Inner frame of a toy robot: it holds the works down in the base and carries the main board. Origin: floor on the body's axis; x left, y back, z up, in mm.

- Base: 5.3 sockets, floors at (±18.2, −18.5, 9) and (±14.3, 24, 10.9), 2 mm screws from below; 7 mm pillars at (±25.3, 4.8).
- Motors: 12 (along y) × 10 × 24, axes rising inward from (±21.6, −7, 9.1), 35° from vertical, faces 3.3 along; foam pads on top.
- Reader and speaker: tops at z 17, at (0, 0) and (0, −23.1), under 2 mm foam.
- Cell: 42 × 6 × 30, at y 15.2, underside z 14.9, on 2 mm foam.
- Eye board: 1 thick, back at y −18.5, foot z 37.2, 4 mm tabs at x ±7.
- Main board: underside z 50; screws at (0, −15.8), (8.5, 22.3), (−14, 4.3).
- Charging socket: fill the 9.3 wide shell notch below it, y 28.6 to 29.8.
- Shell, lowered from above: inner radius 31 at z 37; its 12.4 eyes at (±11, −30.5, 43.6) have 14.2 flanges, which reach down to z 36.5, and in to radius 29.8 there and 29 at their top.

110 N lands on the board's middle, on a 12 mm ring. Leads rise at both sides. 20,000 yearly.

The 110 N sets the structure. A hollow 12 mm prop stands under the board's middle, on a 2.2 mm deck at z 35. Beneath it a cross beam, 1.2 mm thick and 13.2 mm deep with the deck, spans 36.4 mm to two rails. As a bare blade it sees 110 × 36.4 / 4 / 34.8 mm³ = 29 MPa; ABS yields near 40 MPa. A hollow finger interrupts the beam at mid-span, so a load test must confirm it. The rails tie the legs to the cell's pocket.

ABS, injection moulded in a straight pull, makes all this one piece. Legs, posts and fingers are cored to keep their walls thin.

The pocket leaves the cell 0.8 mm to slide in and swell. Ribs close over the motors with 0.3 mm to spare, so only the foam bears on them. Two fingers squeeze the reader's and speaker's pads by 0.6 mm.

The deck is only 47.2 mm wide, so the leads come up past its open sides. A small upright shutter fills the notch under the charging socket.

CAD program (FreeCAD, mm):

```python
"""Frame."""

import FreeCAD as App
import Part
from FreeCAD import Vector
from math import cos, radians, sin, sqrt, tan

DRAFT = 0.6
LEAD = 0.3  # lead-in of bores, seats and spigots
RIB = 1.2
PLAY = 0.15  # a side, between mouldings
PILOT_D = 1.6
BOSS_D = 4.6
PILOT_DEPTH = 7.5
SCREW_FLOOR = 1.4
SEAM_Z = 13
FRONT_LEG = (18.2, -18.5, 7.6)  # x, y and the seat of its screw's head
REAR_LEG = (14.3, 24, 9.5)
LEG_D = 5
PILLAR_SPOTS = [(25.3, 4.8), (-25.3, 4.8)]
PILLAR_D = 7
BALL_X = 21.6
BALL_Y = -7
LEAN = 35  # of the wheel's axis from the vertical
TREAD_RIB_R = 8.2
TREAD_RIB_SHIFT = 1.1
MOTOR_W = 12
MOTOR_T = 10
MOTOR_L = 24
MOTOR_BACKSET = 3.3  # of its front face, up its axis from (BALL_X, BALL_Y, BALL_Z)
MOTOR_ROOM_T, MOTOR_ROOM_L = 0.3, 0.5  # under the frame's ribs, for its scatter in thickness and length
CRADLE_RIB_Y = 2.2
CLAMP_RIB, CLAMP_TIP = (7.5, 22.6), 18
MOTOR_PAD_AT = 18.2  # behind the motor's front face
CLAMP_CHEEK = (8.3, 15.5, 24)
FOOT_R = 34.2
TAPER = 3.3
PORT_FLOOR = 1.2
PORT_PLAY = 0.2
CAP_STOP_D = 12
EYE_X = 11
EYE_Z = 43.6
EYE_D = 12.4
SPEAKER_Y = -23.1
SPEAKER_Z = 12.2
SPEAKER_H = 4.8
PAD_T = 2
PAD_SQUEEZE = 0.6
PAD_D = 8
CELL, CELL_Y, POCKET_FLOOR_Z = (42, 6, 30), 15.2, 12.9
CELL_ROOM = 0.8  # to slide in and to swell
DECK_R, DECK_W, DECK_Z, DECK_T = 30.2, 47.2, 35, 2.2
LEG_CORE_D, FOOT_D, FINGER_D = 2.8, 6, 5
POST_SPOTS = [(0, -15.8), (8.5, 22.3), (-14, 4.3)]
POST_CORE_D = 2.4
RAIL_H, SHUTTER_RIB = 10, 4
GUSSET_X, GUSSET = 13.5, (2.4, 5)
BOARD_T = 1
BOARD_Z = 50
EYE_BOARD_Y = -18.5
TAB_X = 7
TAB_W = 4
USB_R = 26.2
USB_W = 8.94
USB_MOUTH = 3.4
BALL_Z = TREAD_RIB_R + TREAD_RIB_SHIFT * cos(radians(LEAN))
LEGS = [((side * x, y), seat, seat + SCREW_FLOOR) for x, y, seat in (FRONT_LEG, REAR_LEG) for side in (1, -1)]  # place, screw's seat, foot
DECK_TOP = DECK_Z + DECK_T
BOARD_TOP = BOARD_Z + BOARD_T
PRESSER_Z = SPEAKER_Z + SPEAKER_H + PAD_T - PAD_SQUEEZE
PRESSERS = [((0, 0), FINGER_D), ((0, SPEAKER_Y), FOOT_D)]
POCKET = (CELL[0] + CELL_ROOM, CELL[1] + CELL_ROOM)
TAB_SLOT_W = BOARD_T + 2 * PLAY
CHEEK_Y = MOTOR_W / 2 + PLAY + RIB / 2
EYE_Y = -sqrt((FOOT_R - (EYE_Z - SEAM_Z) * tan(radians(TAPER))) ** 2 - EYE_X**2)
PORT_Y = USB_R + USB_MOUTH + PORT_PLAY
LEFT_AXLE = App.Placement(
    Vector(BALL_X, BALL_Y, BALL_Z),
    App.Rotation(
        Vector(0, 1, 0),
        Vector(cos(radians(LEAN)), 0, sin(radians(LEAN))),
        Vector(sin(radians(LEAN)), 0, -cos(radians(LEAN))),
        "ZXY",
    ),
)


def lean_out(height, angle=DRAFT):
    return abs(height) * tan(radians(angle))


def turned(*points):
    """A body of revolution about z, from (r, z) corners."""
    corners = [Vector(r, 0, z) for r, z in points]
    profile = Part.Face(Part.makePolygon(corners + corners[:1]))
    return profile.revolve(Vector(0, 0, 0), Vector(0, 0, 1), 360)


def peg(d, tip, root, lead=0, draft=DRAFT):
    """A drafted boss or core pin, d across at its tip."""
    nose = [(d / 2 - lead, tip), (d / 2, tip + (lead if root > tip else -lead))] if lead else [(d / 2, tip)]
    return turned((0, tip), *nose, (d / 2 + lean_out(root - tip, draft), root), (0, root))


def bore(d, floor, mouth, lead=LEAD):
    """A hole, d across at its floor, with a lead-in at its mouth."""
    r = d / 2 + lean_out(mouth - floor)
    return turned((0, floor), (d / 2, floor), (r, mouth - (lead if mouth > floor else -lead)), (r + lead, mouth), (0, mouth))


def pilot(floor, mouth):
    """The cored hole of a thread-forming screw."""
    return bore(PILOT_D - 2 * lean_out(mouth - floor), floor, mouth)


def rectangle(length, width, z, corner=0):
    """A rectangular wire about the z axis, with rounded corners if asked."""
    x, y = length / 2 - corner, width / 2 - corner
    spots = [Vector(x, y, z), Vector(-x, y, z), Vector(-x, -y, z), Vector(x, -y, z)]
    if not corner:
        return Part.makePolygon(spots + spots[:1])
    arcs = [Part.makeCircle(corner, spot, Vector(0, 0, 1), 90 * i, 90 * i + 90) for i, spot in enumerate(spots)]
    edges = []
    for arc, following in zip(arcs, arcs[1:] + arcs[:1]):
        edges += [arc, Part.makeLine(arc.Vertexes[-1].Point, following.Vertexes[0].Point)]
    return Part.Wire(edges)


def blade(length, width, tip, root, corner=0, lead=0):
    """A drafted rib or pocket, length along x and width along y at its tip."""
    wires = []
    for z, grow in ((tip, 0), (root, lean_out(root - tip))):
        wires.append(rectangle(length + 2 * grow, width + 2 * grow, z, corner + grow if corner else 0))
    rib = Part.makeLoft(wires, True, True)
    if lead:
        # the long edges of the tip
        edges = [e for e in rib.Edges if abs(e.CenterOfMass.z - tip) < 1e-3 and abs(e.CenterOfMass.x) < 1e-3]
        rib = rib.makeChamfer(lead, edges)
    return rib


def motor_clamps():
    """The ribs and cheeks under the deck that close over both motors."""
    rib = blade(CLAMP_RIB[1] - CLAMP_RIB[0], RIB, CLAMP_TIP, DECK_Z)
    ribs = [rib.translated(Vector(sum(CLAMP_RIB) / 2, BALL_Y + side * CRADLE_RIB_Y, 0)) for side in (1, -1)]
    room = Part.makeBox(
        MOTOR_W, 2 * MOTOR_L, 2 * MOTOR_L,
        Vector(-MOTOR_W / 2, MOTOR_T / 2 + MOTOR_ROOM_T - 2 * MOTOR_L, -MOTOR_BACKSET - MOTOR_L - MOTOR_ROOM_L),
    ).transformed(LEFT_AXLE.toMatrix())
    # notch for the foam pad, which alone bears on the motor; its lower end runs out along the pull
    depth, half = PAD_T - PAD_SQUEEZE, PAD_D / 2 + LEAD
    outline = [(-half, -depth), (half + 2 * depth / tan(radians(LEAN - DRAFT)), -depth), (half, depth), (-half, depth)]
    corners = [Vector(-MOTOR_W / 2, MOTOR_T / 2 + v, -MOTOR_BACKSET - MOTOR_PAD_AT + u) for u, v in outline]
    notch = Part.Face(Part.makePolygon(corners + corners[:1])).extrude(Vector(MOTOR_W, 0, 0))
    notch = notch.transformed(LEFT_AXLE.toMatrix())
    ribs = [r.cut(room).cut(notch) for r in ribs]
    clamps = ribs + [r.mirror(Vector(0, 0, 0), Vector(1, 0, 0)) for r in ribs]
    x0, x1, tip = CLAMP_CHEEK
    cheek = blade(x1 - x0, RIB, tip, DECK_Z, lead=LEAD)
    clamps += [cheek.translated(Vector(side * (x0 + x1) / 2, BALL_Y - CHEEK_Y, 0)) for side in (1, -1)]
    # The rear cheeks are one beam, which carries the 110 N out to the rails.
    clamps.append(blade(2 * FRONT_LEG[0], RIB, tip, DECK_Z, lead=LEAD).translated(Vector(0, BALL_Y + CHEEK_Y, 0)))
    return clamps


# deck, with the ways for the pillars, the eyes and the eye board's tabs
frame = Part.makeCylinder(DECK_R, DECK_T, Vector(0, 0, DECK_Z))
frame = frame.common(Part.makeBox(DECK_W, 3 * DECK_R, DECK_T, Vector(-DECK_W / 2, -1.5 * DECK_R, DECK_Z)))
for x, y in PILLAR_SPOTS:
    frame = frame.cut(Part.makeCylinder((PILLAR_D + 1) / 2, DECK_T, Vector(x, y, DECK_Z)))
for side in (1, -1):
    frame = frame.cut(Part.makeCylinder(EYE_D / 2, DECK_T, Vector(side * EYE_X, EYE_Y, DECK_Z)))
    slot_l = TAB_W + 2 * PLAY
    corner = Vector(side * TAB_X - slot_l / 2, EYE_BOARD_Y - BOARD_T / 2 - TAB_SLOT_W / 2, DECK_Z)
    frame = frame.cut(Part.makeBox(slot_l, TAB_SLOT_W, DECK_T, corner))
frame = frame.multiFuse(motor_clamps())

# rails that tie each leg, and the middle of the beam, to the cell pocket
for x, y in [(0, 0), *(spot for spot, _, _ in LEGS)]:
    rail = blade(RIB, abs(y - CELL_Y), DECK_Z - RAIL_H, DECK_Z)
    frame = frame.fuse(rail.translated(Vector(x, (y + CELL_Y) / 2, 0)))

# cell pocket
at = Vector(0, CELL_Y, 0)
frame = frame.fuse(blade(POCKET[0] + 2 * RIB, POCKET[1] + 2 * RIB, POCKET_FLOOR_Z - RIB, DECK_Z, 0.6 + RIB).translated(at))
frame = frame.cut(blade(*POCKET, POCKET_FLOOR_Z, DECK_TOP, 0.6).translated(at))
mouth = [
    e for e in frame.Edges
    if abs(e.CenterOfMass.z - DECK_TOP) < 1e-3
    and abs(e.CenterOfMass.x) < POCKET[0] / 2 + LEAD
    and abs(e.CenterOfMass.y - CELL_Y) < POCKET[1] / 2 + LEAD
]
frame = frame.makeChamfer(2 * LEAD, mouth)

# hollow legs
for spot, _, foot in LEGS:
    at = Vector(*spot, 0)
    frame = frame.fuse(peg(LEG_D, foot, DECK_Z, LEAD).translated(at))
    frame = frame.cut(pilot(foot + PILOT_DEPTH, foot).translated(at))
    frame = frame.cut(peg(LEG_CORE_D, foot + PILOT_DEPTH, DECK_TOP).translated(at))

# fingers that hold the reader and the speaker down
for spot, d in PRESSERS:
    at = Vector(*spot, 0)
    frame = frame.fuse(peg(d, PRESSER_Z, DECK_Z).translated(at))
    frame = frame.cut(peg(d - 2 * RIB, PRESSER_Z + RIB, DECK_TOP).translated(at))

# shutter that fills the port's notch under the socket, and its rib that bears the board
shutter = blade(USB_W, PORT_FLOOR - PORT_PLAY, BOARD_TOP - PORT_PLAY, DECK_TOP)
frame = frame.fuse(shutter.translated(Vector(0, PORT_Y - (PORT_FLOOR + PORT_PLAY) / 2, 0)))
shutter_rib = blade(RIB, SHUTTER_RIB, BOARD_Z, DECK_TOP)
frame = frame.fuse(shutter_rib.translated(Vector(0, PORT_Y - PORT_FLOOR + PORT_PLAY - SHUTTER_RIB / 2, 0)))

# prop that bears the main board under the 110 N, the board's posts, gussets of the eye board
frame = frame.fuse(peg(CAP_STOP_D, BOARD_Z, DECK_TOP))
frame = frame.cut(peg(CAP_STOP_D - 2 * RIB, DECK_TOP, BOARD_Z))
for spot in POST_SPOTS:
    at = Vector(*spot, 0)
    frame = frame.fuse(peg(BOSS_D, BOARD_Z, DECK_TOP).translated(at))
    frame = frame.cut(pilot(BOARD_Z - PILOT_DEPTH, BOARD_Z).translated(at))
    frame = frame.cut(peg(POST_CORE_D, BOARD_Z - PILOT_DEPTH, DECK_Z).translated(at))
for side in (1, -1):
    gusset = blade(RIB, GUSSET[0], DECK_TOP + GUSSET[1], DECK_TOP, lead=LEAD)
    frame = frame.fuse(gusset.translated(Vector(side * GUSSET_X, EYE_BOARD_Y + GUSSET[0] / 2 + PLAY, 0)))

result = frame.removeSplitter()
Part.show(result)
```
